Leads run through a robot's hollow drive shaft, which turns at up to 2,400 rpm. A standing aluminium tube, 22 outside, 20 inside and 250 long, keeps them off it. The shaft's bore is 25, so the tube must be held on centre at its rear end. There a fixed cover has a 40 mm bore, only 3 deep before the spinning bearing and shaft begin, and three M4 threads on a 56 circle. A guard with a 70 mm inside diameter covers the place. The leads bend sharply as they enter and shift whenever the arm twists. Needed: 20 a year.

Centring comes first: the tube has only 1.5 mm of room round it in the shaft. A pilot of 39.96 fits the cover's bore, and the tube is pressed into a 21.9 seat. Both are turned in one chucking, so they run true to each other. The press of 0.1 swells the pilot by about half as much, to 40.01, so its play is gone and the three screws draw it into the bore. The pilot is 2.5 long and stops 0.5 short of the bearing.

The second task is to save the leads' jackets. The tube's cut end butts against a shoulder whose bore is also 20, so no edge stands in the way. Beyond it the mouth flares to 24, in a rounding of radius 2 from the bore to the end face. A plain 45° cone, 2 long, would leave sharp corners at 20 and 24 across, just where the leads bend and shift. Acetal is slippery and soft enough not to chafe, and it turns cleanly from bar.

The flange is 66 across and 5 thick, which leaves 2 all round inside the guard. Its three screw holes are drilled in a jig.

The part in CadQuery (millimetres):

```python
"""Liner flange. Its flared plastic mouth keeps the leads off the liner's edge."""

import cadquery as cq

LEAD = 0.5                            # lead-in chamfer of pilots and seats
CLEAR = {3: 3.4, 4: 4.5, 5: 5.5, 6: 6.6, 8: 9, 10: 11, 12: 13.5, 16: 17.5}
PILOT_PLAY = 0.04
LINER_D = 22
LINER_WALL = 1

GEAR_COVER_BORE, LINER_SEAT, LINER_HUB = 40, 11, 14
LINER_FIT, LINER_PILOT = (LINER_D - 0.1) / 2, (GEAR_COVER_BORE - PILOT_PLAY) / 2
LINER_BORE = LINER_D / 2 - LINER_WALL

flange = (
    cq.Workplane("XZ")
    .polyline([
        (LINER_FIT, LEAD - 2.5), (LINER_FIT + LEAD, -2.5),
        (LINER_PILOT - LEAD, -2.5), (LINER_PILOT, LEAD - 2.5), (LINER_PILOT, 0),
        (32.5, 0), (33, LEAD), (33, 5 - LEAD), (32.5, 5),
        (15, 5), (15, LINER_HUB - LEAD), (14.5, LINER_HUB),
    ])
    .lineTo(LINER_BORE + 2, LINER_HUB)
    .tangentArcPoint((LINER_BORE, LINER_HUB - 2), relative=False)   # the mouth is rounded, where the leads bend
    .lineTo(LINER_BORE, LINER_SEAT)
    .lineTo(LINER_FIT, LINER_SEAT)
    .close()
    .revolve(360, (0, 0), (0, 1))
)

result = (
    flange
    .copyWorkplane(cq.Workplane("XY", origin=(0, 0, 5)))
    .polarArray(56 / 2, 90, 360, 3)
    .hole(CLEAR[4], 5)
)
```
